This piece closes the top of a palm-sized quadcopter. Datum: mid-body, level with the hull rim's highest point; x left, nose toward -y, mm.

- Rim: half width 12.4, radius 200 in plan, 205 in side view, dropping faster at the nose. End faces overhang 26 degrees, crossing level 0 at y -31.4 and 29.2; hull walls close the ends. The hull's sides are 0.9 thick and close in by 5 degrees downward.
- Four hinge caps break the flanks: |y| 8.0 to 21.1 at x ±9.3, up to +3.3.
- Two 1.4 screws rise at (5.6, -18.7) and (-5.6, 18.7) through a board (top +0.5) to +4.7.
- A lower board (Wi-Fi), top at -3.0, needs keeping down at x 9 to 9.9, y ±6.5, and at x -9 to -9.9, y 0. Further out it is notched there for keys on the hull's ribs.
- Lamps at (±6.8, -26.6, +1.6) must show.
- An aerial reaches +6.1 at x 7. Stay below +10.

On top: a 10 x 35 logo and a 20 N hand. 200,000 a year.

The logo decides the surface: white ABS, injection moulded in a polished cavity, with nothing breaking the middle of the roof. The roof is arched both ways for the hand's load, peaks at +8.7, clear of the aerial, and is at least 18.5 mm wide between its creases over the logo's 35 mm.

Walls are 0.9 mm. Two 3 mm bosses come down to the upper board for the screws. The roof's underside is recessed 0.3 mm in a 4 mm circle about each boss's axis, and the pilot holes are cored up to the same depth, so no solid plug stands under the print. The boss's wall is 1.0 mm at its root, more than the roof's own 0.9: with a 0.45 mm fillet and no recess the root would be 1.3 mm through, under two corners of the print, and could sink there. The recess and a 0.25 mm fillet bring it down to 1.1 mm; the roof is 0.6 mm thick over the hole and round the boss.

Three lips reach down inside the hull's wall. They locate the canopy and end 0.1 mm above the lower board, which keeps it down without clamping it. The flanks are cut 0.1 mm clear of the hinge caps. Two windows over the lamps open upward with 1 degree of draft, so the mould needs no slides.

CAD program (CadQuery, mm):

```python
"""Canopy. z = 21 here is the brief's level 0."""

import cadquery as cq
from math import cos, hypot, radians, sin, sqrt, tan

WALL = 0.9
DRAFT = 1
CORE_DRAFT = 0.55
RIB_ROOT_R = 0.25  # roots of the lips and of the screw bosses
GAP = 0.1
LEAD_IN = 0.3
FAR = 80  # runs past the whole product
PIVOT_X, PIVOT_Y = 16.7, 19.2
BELLY_Z = 8.1
FLOOR_Z = BELLY_Z + WALL
SEAM_Z, SEAM_R = 21, 205  # the rim is an arc, highest amidships
SEAM_DROOP_Y, SEAM_NOSE = -24, (-33, 17.4)  # it drops faster at the nose
HULL_HALF, HULL_R, HULL_LEAN = 12.4, 200, 5  # half width at the rim, radius in plan, lean of the sides
NOSE_Y, NOSE_LEAN = -25.1, 26  # foot of the nose face
TAIL_Y, TAIL_LEAN = 21.6, 17  # foot of the lower tail face
STEP_Y, STEP_Z, STEP_LEAN = 26.8, 16, 26  # foot of the overhanging upper tail face
POST_X, POST_Y = 5.6, 18.7  # one diagonal carries the board's screws, the other the canopy's
POST_D = 3
RIBS, RIB_T = [(1, -6.5), (1, 6.5), (-1, 0), (-1, -10)], 0.8  # side and y of the hull's ribs that carry the Wi-Fi board
CANOPY_ROWS = [(-34, 7.4, 20.2, 21), (-26, 8.5, 24.3, 25.4), (-17, 9.3, 27, 28.2), (-8.5, 9.8, 28.2, 29.4), (0, 9.9, 28.5, 29.7),
               (8.5, 9.8, 28.2, 29.4), (17, 9.3, 27.1, 28.3), (25, 8.6, 25.1, 26.2), (33, 7.7, 22, 22.7)]
CANOPY_ARCH_R = 65  # mean radius of the roof, fore and aft
CANOPY_BULGE = 0.045  # of each flank, as a share of its width
CREASE_R = 1  # inside, between roof and flank
EYE = [(6.8, -26.4), (9.3, -26.2), (8.9, -22.9), (7.9, -22.9)]  # light window, in plan
BOSS_RECESS_D, BOSS_RECESS = 4, 0.3  # in the roof's underside about each screw boss, its pilot hole's end included, to lessen sink
LIPS, LIP_X = RIBS[:3], 9.1  # lips over three of the ribs locate the canopy in the hull and hold the Wi-Fi board on its keys
LUG_R, LUG_ANGLE, LUG_FLARE, LUG_REACH = 4.3, 29, 9, 13
CAP_Z, CAP_SLOPE, CAP_EDGE_R, CAP_INNER_X = 23.9, 2.5, 2.9, 9.3
ARM_SEAM = 19
HUB_Z1 = 31
SCREW_D = 1.4
PILOT_D = 1.15
CELL_T = 7
TAPE_T = 0.3
CELL_Z = FLOOR_Z + TAPE_T
BOARD_T = 0.8
WIFI_Z = CELL_Z + CELL_T + 0.9
WIFI_TOP = WIFI_Z + BOARD_T
BOARD_Z = 20.7
BOARD_TOP = BOARD_Z + BOARD_T


def slope(degrees):
    return tan(radians(degrees))


def polar(radius, degrees):
    return cq.Vector(radius * cos(radians(degrees)), radius * sin(radians(degrees)), 0)


def seam_z(y):
    return SEAM_Z - SEAM_R + sqrt(SEAM_R**2 - y**2)


def hull_half(y, z):
    return sqrt((HULL_R - (SEAM_Z - z) * slope(HULL_LEAN)) ** 2 - y**2) - HULL_R + HULL_HALF


def at_corners(shape):
    """The rear left shape at all four corners."""
    pair = shape.union(shape.mirror("YZ"))
    return pair.union(pair.rotate((0, 0, 0), (0, 0, 1), 180))


def turned(points):
    """A solid of revolution about z from its (radius, z) outline."""
    return cq.Workplane("XZ").polyline(points).close().revolve(360, (0, 0, 0), (0, 1, 0)).rotate((0, 0, 0), (0, 0, 1), 180)


def pilot_hole(mouth_z, end_z):
    """Cored hole with a lead-in, for a thread-forming screw."""
    return turned([(0, mouth_z), (SCREW_D / 2, mouth_z), (PILOT_D / 2, mouth_z + LEAD_IN),
                   (PILOT_D / 2 - (end_z - mouth_z) * slope(CORE_DRAFT), end_z), (0, end_z)])


CANOPY_POSTS = [(POST_X, -POST_Y), (-POST_X, POST_Y)]


def at_posts(shape):
    first, second = [shape.translate((x, y, 0)) for x, y in CANOPY_POSTS]
    return first.union(second)


def under_seam():
    """All that lies below the seam of hull and canopy."""
    return (
        cq.Workplane("YZ")
        .moveTo(FAR, seam_z(FAR))
        .threePointArc((0, SEAM_Z), (SEAM_DROOP_Y, seam_z(SEAM_DROOP_Y)))
        .tangentArcPoint(SEAM_NOSE, relative=False)
        .lineTo(-FAR, SEAM_NOSE[1])
        .lineTo(-FAR, -FAR)
        .lineTo(FAR, -FAR)
        .close()
        .extrude(FAR, both=True)
    )


def between_ends():
    """The side view: belly, nose face and stepped tail face."""
    top = 50
    outline = [(NOSE_Y, BELLY_Z), (TAIL_Y, BELLY_Z), (TAIL_Y + (STEP_Z - BELLY_Z) * slope(TAIL_LEAN), STEP_Z), (STEP_Y, STEP_Z),
               (STEP_Y + (top - STEP_Z) * slope(STEP_LEAN), top), (NOSE_Y - (top - BELLY_Z) * slope(NOSE_LEAN), top)]
    return cq.Workplane("YZ").polyline(outline).close().extrude(PIVOT_X, both=True)


def canopy_body(inset=0.0):
    """The arch, lofted through its rows; it runs past both ends and below the seam."""
    rows = []
    for y, half, crease_z, crown_z in CANOPY_ROWS:
        roof = inset * hypot(1, y / CANOPY_ARCH_R)
        rim, crease = cq.Vector(hull_half(y, seam_z(y)), seam_z(y), 0), cq.Vector(half, crease_z, 0)
        flank = crease - rim
        out = cq.Vector(flank.y, -flank.x, 0).normalized()
        middle = rim + flank * 0.5 + out * (CANOPY_BULGE * flank.Length - inset)
        skirt = rim - flank.normalized() * 1.5 - out * (6 * CANOPY_BULGE + inset)
        crease = crease - cq.Vector((inset - roof * out.y) / out.x, roof, 0)
        rows.append(
            cq.Workplane("XZ", origin=(0, y, 0))
            .moveTo(crease.x, crease.y)
            .threePointArc((0, crown_z - roof), (-crease.x, crease.y))
            .threePointArc((-middle.x, middle.y), (-skirt.x, skirt.y))
            .lineTo(skirt.x, skirt.y)
            .threePointArc((middle.x, middle.y), (crease.x, crease.y))
            .close()
            .val()
        )
    arch = cq.Workplane(obj=cq.Solid.makeLoft(rows))
    if inset >= WALL:
        arch = arch.edges().filter(lambda e: e.Center().z > SEAM_Z + 2).fillet(CREASE_R + WALL - inset)
    return arch


def cap_body(grow=0.0):
    """A wedge with a round tip, under a sloping top."""
    ends = [polar(LUG_R + grow, LUG_ANGLE + s * (90 - LUG_FLARE)) for s in (-1, 1)]
    roots = [end - polar(LUG_REACH, LUG_ANGLE - s * LUG_FLARE) for s, end in zip((-1, 1), ends)]
    tip = polar(LUG_R + grow, LUG_ANGLE)
    lean = polar(sin(radians(CAP_SLOPE)), LUG_ANGLE) + cq.Vector(0, 0, cos(radians(CAP_SLOPE)))
    above = cq.Workplane(cq.Plane((PIVOT_X, PIVOT_Y, CAP_Z + grow), normal=lean.toTuple())).rect(FAR, FAR).extrude(FAR)
    inboard = (
        cq.Workplane(cq.Plane((CAP_INNER_X - grow, 0, SEAM_Z), xDir=(0, 1, 0), normal=(1, 0, -slope(DRAFT))))
        .rect(2 * FAR, 2 * FAR)
        .extrude(-FAR)
    )
    return (
        cq.Workplane("XY", origin=(PIVOT_X, PIVOT_Y, ARM_SEAM))
        .moveTo(ends[0].x, ends[0].y)
        .threePointArc((tip.x, tip.y), (ends[1].x, ends[1].y))
        .lineTo(roots[1].x, roots[1].y)
        .lineTo(roots[0].x, roots[0].y)
        .close()
        .extrude(8, taper=CORE_DRAFT)
        .cut(above)
        .faces(">Z")
        .edges()
        .filter(lambda e: e.Center().x > CAP_INNER_X)
        .fillet(CAP_EDGE_R + grow)
        .cut(inboard)
    )


def eye_windows():
    """They widen upwards from EYE at the seam's level."""
    height = 6
    window = (
        cq.Workplane("XY", origin=(0, 0, SEAM_Z + height))
        .polyline(EYE)
        .close()
        .offset2D(height * slope(DRAFT), "intersection")
        .extrude(-height, taper=DRAFT)
    )
    return window.union(window.mirror("YZ"))


def hull_inside(y, z):
    return hull_half(y, z) - WALL


def lips(reach):
    """From the Wi-Fi board up past the roof; reach(y) is the x of their outer ends."""
    height = HUB_Z1 - WIFI_TOP
    spread = height * slope(CORE_DRAFT)  # they widen upwards
    body = cq.Workplane("XY", origin=(0, 0, WIFI_TOP + GAP + height))
    for side, y in LIPS:
        length = reach(y) - LIP_X
        body = (
            body.moveTo(side * (LIP_X + length / 2), y)
            .rect(length - 2 * RIB_ROOT_R, RIB_T - 2 * RIB_ROOT_R)
            .offset2D(RIB_ROOT_R + spread)
            .extrude(-height, taper=CORE_DRAFT)
        )
    return body


def lip_feet():
    """The lips go on below the seam, inside the hull's wall."""
    return lips(lambda y: hull_inside(y, WIFI_TOP) - GAP).intersect(under_seam())


def is_lip_root(edge):
    """Where a lip meets the canopy's inside, but not the upright edges of the lip itself."""
    center, box = edge.Center(), edge.BoundingBox()
    return (
        center.z > SEAM_Z
        and box.ylen < 2 * RIB_T
        and max(box.xlen, box.ylen) > 0.15
        and any(side * center.x > 0 and abs(center.y - y) < RIB_T for side, y in LIPS)
    )


def is_boss_root(edge):
    """Where a screw boss meets the recess in the roof."""
    start = edge.startPoint()
    return edge.BoundingBox().zmin > BOARD_TOP + 1 and any(
        hypot(start.x - x, start.y - y) < POST_D / 2 + 0.25 for x, y in CANOPY_POSTS
    )


def canopy_room():
    """The inside of the canopy, round its screw bosses and locating lips."""
    recessed = canopy_body(WALL - BOSS_RECESS)
    recess = turned([(0, BOARD_TOP), ((BOSS_RECESS_D + GAP) / 2, BOARD_TOP), ((BOSS_RECESS_D - GAP) / 2, HUB_Z1), (0, HUB_Z1)])
    boss = turned([(0, BOARD_TOP), (POST_D / 2, BOARD_TOP), (POST_D / 2 + (HUB_Z1 - BOARD_TOP) * slope(CORE_DRAFT), HUB_Z1), (0, HUB_Z1)])
    room = canopy_body(WALL).cut(lips(lambda y: HULL_HALF))
    room = room.edges().filter(is_lip_root).fillet(RIB_ROOT_R)
    room = room.union(at_posts(recess).intersect(recessed)).cut(at_posts(boss))
    room = room.edges().filter(is_boss_root).fillet(RIB_ROOT_R)
    return room.union(at_posts(pilot_hole(BOARD_TOP, HUB_Z1)).intersect(recessed))


def make_canopy():
    return (
        canopy_body()
        .cut(canopy_room())
        .cut(under_seam())
        .intersect(between_ends())
        .cut(at_corners(cap_body(GAP)))
        .cut(eye_windows())
        .union(lip_feet())
    )


result = make_canopy()
```
